Inside the motor, the ends of the winding must meet the supply leads at firm points that can be soldered. Three such points serve the phases, and a fourth joins three coil ends as the star point. That makes 32,000 a year.

Each sits in a round plastic post, about 3.4 mm across at its top. The post has a 1.19 mm hole, 3.8 mm deep. Taking the post's top as zero, an insulating cover lies 5 mm above it. The coil ends are 0.475 mm copper wire, and the star point has to hold three of them one above another. The phase leads are 0.75 mm².

The current is 1.8 A continuous and 6.2 A at peak. Wrapping and soldering must not push the point deeper or pull it out, and the motor vibrates.

Brass C260 heads well, conducts well and takes solder once tinned, so the pin is cold headed from wire.

It is 1.2 mm thick and 8 mm long. At 6.2 A that is 6.2 / 1.13 = 5.5 A/mm², which is light for short peaks. The foot goes 3.5 mm into the 3.8 mm hole with 0.01 mm of interference, and is knurled to grip the plastic. A tapered tip starts it straight.

A collar, 2.1 mm across and 0.6 mm thick, stops on the post. It sets the depth and keeps wrapping and soldering from pushing the pin in. Above it, 3.9 mm of plain pin takes three wires one above another. The tip stands 4.5 mm above the post and so stays 0.5 mm below the cover.

CAD program (FreeCAD, mm):

```python
"""Terminal pin. Its knurled foot, drawn smooth here, is pressed into a post, up to the collar.
z = 0 is the foot's lower end; the post's top lies at z = 3.5, under the collar."""

import FreeCAD as App
import Part
from FreeCAD import Vector

PIN_D = 1.2
PIN_L = 8
PIN_SUNK = 3.5
PIN_COLLAR_D = 2.1
PIN_COLLAR_T = 0.6

tip = Part.makeCone(PIN_D / 2 - 0.2, PIN_D / 2, 0.3)
shank = Part.makeCylinder(PIN_D / 2, PIN_L - 0.3, Vector(0, 0, 0.3))
collar = Part.makeCylinder(PIN_COLLAR_D / 2, PIN_COLLAR_T, Vector(0, 0, PIN_SUNK))
pin = tip.multiFuse([shank, collar]).removeSplitter()

# Both rims of the collar and the pin's upper end
rims = [
    e for e in pin.Edges
    if isinstance(e.Curve, Part.Circle)
    and (e.Curve.Radius > PIN_D / 2 + 0.01 or e.CenterOfMass.z > PIN_L - 0.01)
]
pin = pin.makeFillet(0.2, rims)

result = pin
Part.show(result)
```
